Background: the middle of a robot's flank holds a drive wheel, and behind the walls lie a bogie's pivot pin and the lift's gearing. A removable cover is wanted, two per robot.

Requirements, with y along the flank from the axle and z up from the ground:

- Outer face 330 mm from the centre line, against walls with M5 threads at y ±45 z 189, ±100 z 121, ±118 z 250, ±358 z 121 and ±358 z 250.
- The seams to the neighbouring covers lie at y ±375.
- Nothing below z 104, where a scanner looks along the flank.
- The wheel opening in the wall behind has a radius of 97 mm about y 0, z 89.
- The deck's underside is at z 305 and overhangs the flank.
- Under the deck, the frame's top plate reaches 325 mm from the centre line, with its underside at z 297.
- A hood over each end of the robot, held by two M4 screws, lifts straight up. Its skirt hangs outside the flank from y ±368.5 outward, with its inner face 331.5 mm from the centre line; its lower edge falls from z 268 there to z 247 at y ±374.5.
- A worm shaft ends behind y −302, z 140; an 8 mm hexagon key must reach it without removing the cover.
- It gets knocked by carriers' legs.

Service decides the fastening: once both hoods are off, ten M5 screws from outside, in 5.5 mm holes, free the whole panel and open the way to the pivot pin.

It is 3 mm DC01, laser-cut and bent once. The flank is flat from z 104 to 270 and then leans inward at 45° up to z 294. That lip stiffens the long upper edge and stays 3 mm below the top plate and 11 mm below the deck. The hoods' skirts overlap the panel's upper corners by 6 mm, only 1.5 mm outside its face, so both hoods are lifted off first; then the panel comes straight off sideways.

At 749 mm long it leaves half of a 1 mm seam at each end. The wheel arch repeats the wall's 97 mm radius, so the sheet doesn't narrow the wheel's room.

A 20 mm port at y −302 gives the hexagon key space round its shank, and takes a standard snap-in plug when it isn't needed.

CAD program (build123d, mm):

```python
"""Side panel."""

from build123d import *

CLEAR = {3: 3.4, 4: 4.5, 5: 5.5, 6: 6.6, 8: 9, 10: 11}  # ISO 273 clearance holes; a hole of 3, 4, 5, 6, 8 or 10 is tapped
SKIN = 3
SKIN_X = 330
SLOT_TOP = 104
SIDE_TOP = 270
SIDE_SEAM = 375
SEAM = 1
WHEEL_D = 170
ARCH_R = 97
AXLE_Z = WHEEL_D / 2
ARCH_Z = AXLE_Z + 4  # the wheel rises 9 with its bogie
POST_AT = 270
WORM_OFF = 32
SHAFT_Z = 140
CROSS_Y = POST_AT + WORM_OFF
CRANK_PORT = 20
PANEL_ARCH = [(s * y, z) for s in (1, -1) for y, z in ((45, 189), (100, 121), (118, 250))]
PANEL_ENDS = [(358, 121), (358, 250)]
CUT = Mode.SUBTRACT


def outline(points, radius=0):
    """A polygon of (x, y) or (x, y, corner radius)."""
    area = sum(a[0] * b[1] - a[1] * b[0] for a, b in zip(points, points[1:] + points[:1]))
    with BuildSketch() as sketch:
        Polygon(*[p[:2] for p in (points if area > 0 else points[::-1])], align=None)
        radii = [p[2] if len(p) > 2 else radius for p in points]
        for r in set(radii) - {0}:
            fillet([sketch.vertices().sort_by_distance((*p[:2], 0))[0] for p, q in zip(points, radii) if q == r], r)
    return sketch.sketch


def holes(points, d):
    with BuildSketch() as sketch:
        with Locations(*points):
            Circle(d / 2)
    return sketch.sketch


def folded(points, t, radius):
    """The section of a sheet whose outer face runs through the points and bends to the left."""
    points = [Vector(p) for p in points]
    left = [Vector(0, 0, 1).cross((b - a).normalized()) for a, b in zip(points, points[1:])]
    shifts = [left[0], *((a + b) / (1 + a.dot(b)) for a, b in zip(left, left[1:])), left[-1]]
    bent = [0 < k < len(points) - 1 for k in range(len(points))]
    outer = [(p.X, p.Y, (radius + t) * b) for p, b in zip(points, bent)]
    inner = [((p + s * t).X, (p + s * t).Y, radius * b) for p, s, b in zip(points, shifts, bent)]
    return outline(outer + inner[::-1])


SIDE_FACE = Plane.YZ.offset(SKIN_X)

with BuildPart() as panel:
    extrude(Plane.XZ * folded([(SKIN_X, SLOT_TOP), (SKIN_X, SIDE_TOP), (SKIN_X - 24, SIDE_TOP + 24)], SKIN, SKIN), amount=SIDE_SEAM - SEAM / 2, both=True)
    with BuildSketch(SIDE_FACE):
        add(holes([(0, ARCH_Z)], 2 * ARCH_R))
        add(holes(PANEL_ARCH + [(s * y, z) for s in (1, -1) for y, z in PANEL_ENDS], CLEAR[5]))
        add(holes([(-CROSS_Y, SHAFT_Z)], CRANK_PORT))  # on a jack's worm, to lower a load by hand; a plug closes it
    extrude(amount=-SKIN, mode=CUT)

result = panel.part
```
